- Carries a small robot arm on its mounting plate and holds the first joint 92 mm above it.
- Datum: plate surface on the arm's axis.
- Plate: four tapped M6 holes on a 110 mm circle at 45°, and two 5 mm pins, 6 mm proud, at (0, ±55).
- Top: the joint is 90 mm across. Its spigot is 81.96 mm in diameter and reaches 8 mm down from z 92, with eight radial M3 threads at z 87.5, the first at 22.5°. A rubber band 8.5 mm wide and 1 mm thick must cover the screws flush.
- A cable socket with an M16 × 1.5 thread enters from −x at z 70. Its flat hexagon, 18 mm across flats, bears on the outside.
- Inside, a wire post stands 45 mm high, 5.8 mm off the axis.
- Load: 70 N m in bending and in torsion, where the brakes of the first two joints slip; stiffness matters.
- 20 a year.

Nearly everything here is round, so the foot is turned from hollow 6061 bar and finished on the mill.

A 128 mm flange, 10 mm thick, takes the M6 screws. It tapers to a 90 mm neck that matches the joint. Four pockets, 16 mm wide, let the screw heads down onto the flange; they leave 3 mm of wall to the 88 mm bore. The neck's wall is 6 mm. On the round neck the socket's flat hexagon would touch only along a line and gape 1.2 mm at its sides, so it bears on a spot face, 22 mm across and 1.4 mm deep. That leaves 4.6 mm of wall, three turns of the M16 thread. Even in the 3 mm wall under the band, 70 N m of bending gives only 70,000 / 16,500 = 4.2 MPa before the screw holes are counted, so the foot is stiff rather than highly stressed.

The top is an 82 mm socket, 8 mm deep, with eight countersunk holes in a groove for the band.

One pin enters a reamed hole and places the foot. The other enters a radial slot, 7.5 × 5.03 mm, which only sets the angle, so errors in pin spacing can't jam it.

The model, in build123d:

```python
"""Foot."""

import math
from dataclasses import dataclass
from functools import cache
from itertools import groupby
from typing import NamedTuple
from build123d import *

SHOULDER_HEIGHT = 152
FOOT_D, FOOT_PCD, FOOT_RIM, FOOT_CONE, FOOT_POCKET, FOOT_SOCKET_Z = 128, 110, 10, 56, 16, 70
BAND_W, BAND_T, CAP_WALL = 8.5, 1, 2
SPIGOT_L = 8
SOCKET_WALL = 4
SEAM_SCREW_Z = -4.5
BEARING_Z = 8
THRUST_T = 0.8
BRAKE_NUT_H = 3
SPIGOT_GAP = 0.2
CODE_T = 0.3
WIRE_SLOT = 10
STAR_T = 1.5
ENCODER_W = 3
ENCODER_LIP = 1.5
GUIDE_W = 3
TIE_BAR = 1.6
TIE_EYE = (1.4, 2.8)
HEAVY_BUS_D = 3.6
END_PLATE_T, LOW_POST, HIGH_POST, BOARD_T = 3, 8, 10, 1.6


class Gear(NamedTuple):
    """A strain wave cup set with a hollow wave generator."""
    size: int
    od: float
    width: float
    pcd: float
    screws: int
    cup: float
    pitch_d: float
    boss: float
    bore: float
    boss_pcd: float
    boss_screws: int
    boss_thread: int
    grams: tuple


class Motor(NamedTuple):
    """A frameless motor; end is the height of an end winding."""
    od: float
    stack: float
    end: float
    gap_d: float
    bore: float
    slots: int
    torque: float
    amps: float
    grams: tuple


class Rollers(NamedTuple):
    """A crossed roller bearing."""
    bore: float
    od: float
    width: float
    grams: tuple


@dataclass(eq=False)
class Size:
    """One size of arm joint. Its origin is on the seam; z runs to the cap and x into the branch."""
    name: str
    d: float
    cross: float
    branch: float
    rim: float
    slope: float
    top: float
    blend: float
    seam_screws: int
    floor_t: float
    gear: Gear
    motor: Motor
    rollers: Rollers
    rated: float
    peak: float
    speed: float
    pinch: float
    springs: int
    axis_bundle: float
    branch_bundle: float

    def __post_init__(self):
        self.r = self.d / 2
        self.band_r, self.socket_r = self.r - BAND_T, self.r - SOCKET_WALL
        self.neck_r, self.nut_d = self.rollers.bore / 2 + 4, self.rollers.od + 3
        self.support_r = self.gear.od / 2 + 1
        self.post_pcd, self.plug_r = 2 * self.support_r - 6, self.support_r - 8.5
        self.clip_eye = self.post_pcd / 2, (self.branch_bundle - WIRE_SLOT) / 2 + 0.6
        self.guide_hub = self.axis_bundle / 2 + TIE_BAR + TIE_EYE[0] + GUIDE_W / 2
        self.bearing_top = BEARING_Z + self.rollers.width
        self.seat_top, self.cup_z = self.bearing_top - 2 - self.pinch, self.bearing_top + 2
        self.spline_z = self.cup_z + self.gear.cup
        self.web_z = self.spline_z + self.gear.width
        self.web_top, self.front_ball_z = self.web_z + 3, self.web_z + 1.5
        self.floor_z = self.web_top + self.floor_t
        self.stack_z = self.floor_z + 0.9 + self.motor.end
        self.stack_top = self.stack_z + self.motor.stack
        self.plate_z = self.stack_top + self.motor.end + 3.4
        self.plate_top, self.rear_ball_z = self.plate_z + END_PLATE_T, self.plate_z - 3
        self.star_z = self.plate_top + 0.5
        self.spring_z = self.star_z + STAR_T + THRUST_T
        self.journal_z, self.journal_top = self.front_ball_z + 0.2, self.spring_z + SPIGOT_GAP
        self.flats_z, self.shaft_top = self.spring_z - THRUST_T - 0.3, self.journal_top + BRAKE_NUT_H + CODE_T
        self.board_z = self.plate_top + LOW_POST
        self.board_top = self.board_z + BOARD_T
        self.tube_z, self.hub_top, self.tube_top = self.cup_z + 4.5, self.cup_z + 11.5, self.board_top + 1.9 + ENCODER_W
        self.mouth_z, self.cap_seat = self.tube_top + ENCODER_LIP, self.board_top + HIGH_POST + CAP_WALL


SHOULDER = Size("Shoulder", d=90, cross=60, branch=60, rim=97, slope=15, top=120, blend=4, seam_screws=8, floor_t=6.5, rated=40, peak=56, speed=180, pinch=0.05, springs=3, axis_bundle=HEAVY_BUS_D, branch_bundle=HEAVY_BUS_D,
                gear=Gear(20, 70, 7.5, 62, 12, 21.3, 50.8, 32, 16, 24, 8, 5, (108, 42, 98)), motor=Motor(60, 13, 4.5, 43, 33, 18, 0.65, 6.5, (96, 72, 66)), rollers=Rollers(50, 80, 13, (157, 113)))
FOOT_H = SHOULDER_HEIGHT - SHOULDER.cross
FREE = {3: 3.4, 4: 4.5, 5: 5.5, 6: 6.6, 8: 9}
UP = (0, 0, 1)


class Bore(NamedTuple):
    """A drilled hole. With a pitch it is tapped to its depth; sink is the countersink's diameter."""
    at: tuple
    along: tuple
    d: float
    depth: float
    pitch: float = 0
    sink: float = 0
    reamed: bool = False

    @property
    def drill_d(self):
        return round(self.d - 0.2, 1) if self.reamed else round(self.d - self.pitch, 2)

    @property
    def drill_depth(self):
        return self.depth + 2 * self.pitch + 0.6 * self.reamed


def circle_of(pcd, count, start=0):
    return [(pcd / 2 * math.cos(a), pcd / 2 * math.sin(a)) for a in (math.radians(start + 360 * k / count) for k in range(count))]


@cache
def hole_shape(hole):
    r, core = hole.d / 2, hole.drill_d / 2
    mouth = [(hole.sink / 2, 0), (r, hole.sink / 2 - r)] if hole.sink else [(r, 0)]
    step = [(r, hole.depth), (core, hole.depth)] if core < r else []
    return turned([(0, 0), *mouth, *step, (core, hole.drill_depth), (0, hole.drill_depth + 0.6 * core)])


def drill(holes):
    """Cuts the holes, with their points and countersinks, into the part being built."""
    for sizes, alike in groupby(holes, lambda h: h[2:]):
        shape = hole_shape(Bore((0, 0, 0), UP, *sizes))
        with Locations(*[Plane(h.at, z_dir=h.along) for h in alike]):
            add(shape, mode=Mode.SUBTRACT, clean=False)


def contour(points):
    """The corners (x, y, arc) of a closed outline. A third number on a point is a chamfer, or if negative a radius; arc is the radius by which a corner is reached, positive to the left."""
    out = []
    for before, point, after in zip(points[-1:] + points[:-1], points, points[1:] + points[:1]):
        if len(point) == 2:
            out.append((*point, 0))
            continue
        p = Vector(point[:2])
        a, b = (Vector(before[:2]) - p).normalized(), (Vector(after[:2]) - p).normalized()
        radius = max(-point[2], 0)
        leg = radius / math.tan(math.radians(a.get_angle(b)) / 2) if radius else point[2]
        out += [((p + a * leg).X, (p + a * leg).Y, 0), ((p + b * leg).X, (p + b * leg).Y, math.copysign(radius, b.cross(a).Z))]
    return out


def outline(points, plane=Plane.XY):
    corners = contour(points)
    with BuildSketch(plane) as sketch:
        with BuildLine():
            for a, b in zip(corners[-1:] + corners[:-1], corners):
                if b[2]:
                    RadiusArc(a[:2], b[:2], -b[2])
                else:
                    Line(a[:2], b[:2])
        make_face()
    return sketch.sketch


def turned(profile, holes=()):
    """A profile of (r, z) revolved about z, then drilled."""
    with BuildPart() as part:
        revolve(outline(profile, Plane.XZ), Axis.Z)
        drill(holes)
    return part.part


def seam_places(s, radius, seat=Location()):
    """The radial screws of a seam, z pointing outward."""
    return [seat * Rot(0, 0, 360 * (k + 0.5) / s.seam_screws) * Pos(radius, 0, SEAM_SCREW_Z) * Rot(0, 90, 0) for k in range(s.seam_screws)]


def bore_at(place, *sizes, **more):
    return Bore(tuple(place.position), tuple(-Plane(place).z_dir), *sizes, **more)


def socket_holes(s, seat=Location()):
    return [bore_at(p, FREE[3], SOCKET_WALL, sink=7.2) for p in seam_places(s, s.band_r, seat)]


def foot_profile():
    s, band = SHOULDER, FOOT_H - BAND_W
    return [(s.r - 1, 0), (FOOT_D / 2, 0, 0.5), (FOOT_D / 2, FOOT_RIM, -6), (s.r, FOOT_CONE, -30), (s.r, band), (s.band_r, band), (s.band_r, FOOT_H), (s.socket_r, FOOT_H, 0.4),
            (s.socket_r, FOOT_H - SPIGOT_L), (s.socket_r - 2, FOOT_H - SPIGOT_L), (s.socket_r - 2, FOOT_CONE), (s.r - 1, FOOT_CONE - 14)]


FOOT_BOLTS, FOOT_PINS = circle_of(FOOT_PCD, 4, 45), circle_of(FOOT_PCD, 2, 90)
FOOT_PIN_D, FOOT_PIN_DEPTH, FOOT_SLOT_L, FOOT_SLOT_W = 5, 7, 7.5, 5.03  # one dowel places the foot in a reamed hole, the other clocks it in a radial slot
FOOT_SPOT_D, FOOT_SPOT_DEPTH = 22, 1.4  # a flat seat for the cable socket's hexagon, which is 20.8 across corners
FOOT_SOCKET = Pos(FOOT_SPOT_DEPTH - SHOULDER.r, 0, FOOT_SOCKET_Z) * Rot(0, -90, 0)


def foot_holes():
    return [Bore((x, y, 0), UP, FREE[6], FOOT_RIM) for x, y in FOOT_BOLTS] + [Bore((*FOOT_PINS[0], 0), UP, FOOT_PIN_D, FOOT_PIN_DEPTH, reamed=True)]


def foot_side_holes():
    return socket_holes(SHOULDER, Pos(0, 0, FOOT_H)) + [bore_at(FOOT_SOCKET, 16, 10, 1.5)]


@cache
def make_foot():
    with BuildPart() as foot:
        revolve(outline(foot_profile(), Plane.XZ), Axis.Z)
        with BuildSketch(Plane.XY.offset(FOOT_RIM)):
            with PolarLocations(FOOT_PCD / 2 + 10, 4, 45):
                SlotCenterToCenter(20, FOOT_POCKET)
        extrude(amount=FOOT_CONE, mode=Mode.SUBTRACT)
        with BuildSketch():
            with Locations(FOOT_PINS[1]):
                SlotOverall(FOOT_SLOT_L, FOOT_SLOT_W, rotation=90)
        extrude(amount=FOOT_PIN_DEPTH, mode=Mode.SUBTRACT)
        with Locations(FOOT_SOCKET):
            Cylinder(FOOT_SPOT_D / 2, 2 * FOOT_SPOT_DEPTH, align=(Align.CENTER, Align.CENTER, Align.MIN), mode=Mode.SUBTRACT)  # spot face
        drill(foot_holes() + foot_side_holes())
    return foot.part


result = make_foot()
```
